- Keeps two ball bearings apart inside a belt idler.
- The idler turns on a fixed 35 mm axle. One bearing sits in each end, flush with the 160 mm long roller.
- Each bearing is 17 mm wide, and its inner ring is 35 mm inside and 48 mm outside.
- The shoulders in the roller that stop the outer rings are 126 mm apart. The roller's bore between them is 63 mm.
- A nut on the axle clamps both inner rings and this part with 60 kN. The part stands still while the roller turns round it.
- Sealed space, no dirt.
- 48 a year.

The clamping force must run from one inner ring to the other without squeezing the balls. That sets the length at 126 mm, the same as between the roller's shoulders. A shorter spacer would let the nut load the bearings sideways.

The outside is 44.45 mm, a bright-bar size that needs no turning. It stays inside the 48 mm of the inner ring, so it can't touch a seal, and clears the turning roller by 9 mm. The 35.5 mm bore slides over the axle and leaves the centring to the bearings.

The end faces are the smallest section, 436 mm² inside their 0.5 mm chamfers. They carry 60,000 / 436 = 138 MPa. C45 takes that with a factor of more than two; plain S235 wouldn't. The piece is faced, bored and blackened.

The model, in build123d:

```python
"""Idler spacer."""

from collections import namedtuple
from math import isclose
from build123d import *

T19 = 19.05
FACED = 25  # 25.4 plate with both faces machined
CLEARANCE = {3: 3.4, 4: 4.5, 5: 5.5, 6: 6.6, 8: 9, 10: 11, 12: 13.5, 14: 15.5, 16: 17.5, 20: 22, 24: 25}
LEAD_IN = 0.5
PILOT_PLAY = 0.04
SLEEVE_THREAD = 36
SLEEVE_L = 96
SLEEVE_BORE = 28.5
SLEEVE_D = 57.15
SLEEVE_HEAD = 14
DECK_Z = 2336
BELT_Z = 2235
PULLEY_W = 160
IDLER_D = 180
PULLEY_Z = BELT_Z - PULLEY_W / 2
Bearing = namedtuple("Bearing", "bore outside width split")
IDLER_BEARING, WHEEL_BEARING, WRIST_BEARING = Bearing(35, 72, 17, 48), Bearing(35, 72, 27, 48), Bearing(90, 140, 32, 112)  # 6207, 3207, 32018
PULLEY_BEARING = Bearing(80, 125, 22, 96)  # 6016
COLLAR_D, COLLAR_L, AXLE_HEAD, AXLE_THREAD, AXLE_THREAD_L, SHOULDER_D = 44.45, DECK_Z - PULLEY_Z - PULLEY_W, 6, 24, 42, 63
COLLAR_FOOT = 69.85
COLLAR_NOSE = 5
AXLE_WASHER_T = 10
AXLE_WASHER_D, WHEEL_AXLE_HEAD = 57.15, 22  # the wheel axle's flats stand out of the wheel, for a spanner
JOURNAL_FLANGE, JOURNAL_FLANGE_T, JOURNAL_SHOULDER, JOURNAL_SPIGOT, JOURNAL_BORE = 188, 18, 90, 22, 66
JOURNAL_SPIGOT_D, JOURNAL_RECESS_Z = 138, 6  # the gearbox's pilot sits in a 130 H7 recess in the spigot, so shaft and pulley share one axis
DRIVE_FLANGE = 155
DRIVE_FLANGE_T = 10
DRIVE_SLEEVE = 63.5
DRIVE_RECESS = 18
PULLEY_BEARING_Z = (DRIVE_RECESS + 11, PULLEY_W - PULLEY_BEARING.width)
JOURNAL_GROOVE, JOURNAL_TIP = 76.5, 9  # DIN 471 for a shaft of 80
BUFFER_THREAD = 16
BUFFER_STUD = 20
STRIKER_L = 275
STRIKER_D = 28.575
MODULE = 3
PINION_TEETH = 26
WHEEL_TEETH = 72
WHEEL_W = 36
WHEEL_SHOULDER = 3
CIRCLIP_D = 75
CIRCLIP_GROOVE = 2.65
GEAR_PILOT = 130
GEAR_SHAFT = 40
GEAR_NECK = 55
GEAR_SHAFT_L = 82
TURN_PILOT = 80
TURN_SHAFT = 32
END_WASHER_D, END_WASHER_T = 53.975, 6
PINION_W = GEAR_SHAFT_L + 1
PULLEY_RECESS, DRIVE_TOP = PULLEY_W - GEAR_SHAFT_L - 1, PULLEY_W - 2
HOUSING_Z = 1485
HOUSING_TOP = 1645
SEAL_LAND = 100
WRIST_BEARING_Z = (1502, 1600)  # back to back
CUP_SHOULDER = 128
SPIGOT_Z = WRIST_BEARING_Z[1] + WRIST_BEARING.width
ADAPTER_D, ADAPTER_TOP, ADAPTER_ROOM, ADAPTER_ROOF = 218, 1712, 126, 28
FLANGE_Z = 1414
FLANGE_D = 200
FLANGE_T = 24
FLANGE_PILOT = 100
PILOT_L = 8
LOCK_NUT_H = 26
SPINDLE_NECK = 60
SPINDLE_TOP = 1678
SPINDLE_HOLLOW = 45
SPINDLE_HUB_L = 60
Turned = namedtuple("Turned", "start outside inside", defaults=((),))  # steps of (diameter, z where it ends)
RELIEF_W, BORING_REACH = 6, 160
SPINDLE_SEAT, JOURNAL_SEAT = WRIST_BEARING.bore + 0.025, PULLEY_BEARING.bore - 0.02  # ISO 286 m6 and g6
RING_SEAT, CUP_SEAT = IDLER_BEARING.outside - 0.03, WRIST_BEARING.outside - 0.03  # ISO 286 N7


def axle(stack, head):
    """Head, a shank through the stack of bearings, collar and plate, a relief and the thread."""
    shank = stack + COLLAR_L + FACED - 3
    return Turned(-head, [(COLLAR_D, 0), (IDLER_BEARING.bore, shank), (AXLE_THREAD - 4.4, shank + RELIEF_W), (AXLE_THREAD, shank + 3 + AXLE_THREAD_L)])


WHEEL_SEAT_Z = WHEEL_W - WHEEL_SHOULDER - WHEEL_BEARING.width
LOCK_THREAD_Z = (SPIGOT_Z - FLANGE_Z - 1, SPIGOT_Z - FLANGE_Z + LOCK_NUT_H + 3)
IDLER_SPACER_L = PULLEY_W - 2 * IDLER_BEARING.width
PULLEY_SPACER_L, JOURNAL_CLIP_Z = PULLEY_BEARING_Z[1] - PULLEY_BEARING_Z[0] - PULLEY_BEARING.width, PULLEY_Z + PULLEY_BEARING_Z[0] - DECK_Z
TURNED = {
    "Anchor sleeve": Turned(0, [(SLEEVE_THREAD, SLEEVE_L - SLEEVE_HEAD - 4), (SLEEVE_THREAD - 2.2, SLEEVE_L - SLEEVE_HEAD), (SLEEVE_D, SLEEVE_L)], [(SLEEVE_BORE, SLEEVE_L)]),
    "Striker": Turned(-STRIKER_L, [(STRIKER_D, 0), (BUFFER_THREAD - 3, 4), (BUFFER_THREAD, BUFFER_STUD)]),
    "Idler roller": Turned(0, [(IDLER_D, PULLEY_W)], [(RING_SEAT, IDLER_BEARING.width), (SHOULDER_D, PULLEY_W - IDLER_BEARING.width), (RING_SEAT, PULLEY_W)]),
    "Idler spacer": Turned(0, [(COLLAR_D, IDLER_SPACER_L)], [(IDLER_BEARING.bore + 0.5, IDLER_SPACER_L)]),
    "Collar": Turned(0, [(COLLAR_D, COLLAR_NOSE), (COLLAR_FOOT, COLLAR_L)], [(IDLER_BEARING.bore + 0.5, COLLAR_L)]),
    "Axle washer": Turned(0, [(AXLE_WASHER_D, AXLE_WASHER_T)], [(CLEARANCE[AXLE_THREAD], AXLE_WASHER_T)]),
    "Idler axle": axle(PULLEY_W, AXLE_HEAD),
    "Wheel axle": axle(WHEEL_BEARING.width, WHEEL_AXLE_HEAD),
    "End washer": Turned(0, [(END_WASHER_D, END_WASHER_T)], [(CLEARANCE[16], END_WASHER_T)]),
    "Pinion": Turned(0, [(MODULE * (PINION_TEETH + 2), PINION_W)], [(GEAR_SHAFT, PINION_W)]),
    "Lift wheel": Turned(0, [(MODULE * (WHEEL_TEETH + 2), WHEEL_W)], [(RING_SEAT, WHEEL_SEAT_Z - CIRCLIP_GROOVE), (CIRCLIP_D, WHEEL_SEAT_Z), (RING_SEAT, WHEEL_W - WHEEL_SHOULDER), (SHOULDER_D, WHEEL_W)]),
    "Pulley journal": Turned(JOURNAL_CLIP_Z - JOURNAL_TIP, [(JOURNAL_SEAT, JOURNAL_CLIP_Z - CIRCLIP_GROOVE), (JOURNAL_GROOVE, JOURNAL_CLIP_Z), (JOURNAL_SEAT, -COLLAR_L),
                                                            (JOURNAL_SHOULDER, -JOURNAL_FLANGE_T), (JOURNAL_FLANGE, 0), (JOURNAL_SPIGOT_D - 0.1, JOURNAL_SPIGOT)],
                             [(JOURNAL_BORE, -COLLAR_L), (JOURNAL_BORE + 6, JOURNAL_RECESS_Z), (GEAR_PILOT, JOURNAL_SPIGOT)]),
    "Pulley hub": Turned(DRIVE_RECESS - DRIVE_FLANGE_T, [(DRIVE_FLANGE, DRIVE_RECESS), (DRIVE_SLEEVE, DRIVE_TOP)], [(GEAR_NECK, PULLEY_RECESS), (GEAR_SHAFT + 0.02, DRIVE_TOP)]),
    "Pulley spacer": Turned(0, [(88.9, PULLEY_SPACER_L)], [(PULLEY_BEARING.bore + 0.2, PULLEY_SPACER_L)]),
    "Centring ring": Turned(-4, [(FLANGE_PILOT + 8, 0), (FLANGE_PILOT + 0.08, T19 - 1), (FLANGE_PILOT - PILOT_PLAY, T19 + PILOT_L - 2)], [(FLANGE_PILOT - 16, T19 + PILOT_L - 2)]),
    "Adapter": Turned(SPIGOT_Z - HOUSING_TOP, [(CUP_SEAT - PILOT_PLAY, 0), (ADAPTER_D, ADAPTER_TOP - HOUSING_TOP)],
                      [(ADAPTER_ROOM, ADAPTER_TOP - ADAPTER_ROOF - HOUSING_TOP), (TURN_PILOT, ADAPTER_TOP - HOUSING_TOP)]),
    "Spindle": Turned(0, [(FLANGE_D, FLANGE_T), (SEAL_LAND, WRIST_BEARING_Z[0] - FLANGE_Z), (SPINDLE_SEAT, LOCK_THREAD_Z[0] - RELIEF_W),
                          (WRIST_BEARING.bore - 3, LOCK_THREAD_Z[0]), (WRIST_BEARING.bore, LOCK_THREAD_Z[1]), (SPINDLE_NECK, SPINDLE_TOP - FLANGE_Z)],
                      [(FLANGE_PILOT, PILOT_L), (SPINDLE_HOLLOW, SPINDLE_TOP - SPINDLE_HUB_L - FLANGE_Z), (TURN_SHAFT, SPINDLE_TOP - FLANGE_Z)]),
    "Wrist housing": Turned(0, [], [(CUP_SEAT, WRIST_BEARING_Z[0] + WRIST_BEARING.width - HOUSING_Z), (CUP_SHOULDER, WRIST_BEARING_Z[1] - HOUSING_Z), (CUP_SEAT, HOUSING_TOP - HOUSING_Z)]),
}


def contour(start, steps, outward):
    """(radius, z) along a row of turned steps, with a lead-in chamfer on each end and each shoulder that stands out. A circlip's groove keeps its edges."""
    points, z = [], start
    grooves = [k for k in range(1, len(steps)) if isclose(steps[k][1] - steps[k - 1][1], CIRCLIP_GROOVE)]
    for k, (d, end) in enumerate(steps):
        before = k == 0 or k - 1 not in grooves and outward * (d - steps[k - 1][0]) > (1 if outward > 0 else 4) and (outward > 0 or z - start < BORING_REACH)
        after = k == len(steps) - 1 or k + 1 not in grooves and outward * (d - steps[k + 1][0]) > (1 if outward > 0 else 4)
        points += [(d / 2 - outward * LEAD_IN, z), (d / 2, z + LEAD_IN)] if before else [(d / 2, z)]
        points += [(d / 2, end - LEAD_IN), (d / 2 - outward * LEAD_IN, end)] if after else [(d / 2, end)]
        z = end
    return points


def section_of(outer, inner):
    with BuildSketch(Plane.XZ) as sketch:
        Polygon(*outer, *reversed(inner or [(0, outer[0][1]), (0, outer[-1][1])]), align=None)
    return sketch.sketch


def half_section(name):
    """The face that a turned piece is revolved from."""
    start, outside, inside = TURNED[name]
    return section_of(contour(start, outside, 1), contour(start, inside, -1))


with BuildPart() as part:
    revolve(half_section("Idler spacer"), Axis.Z)

result = part.part
```
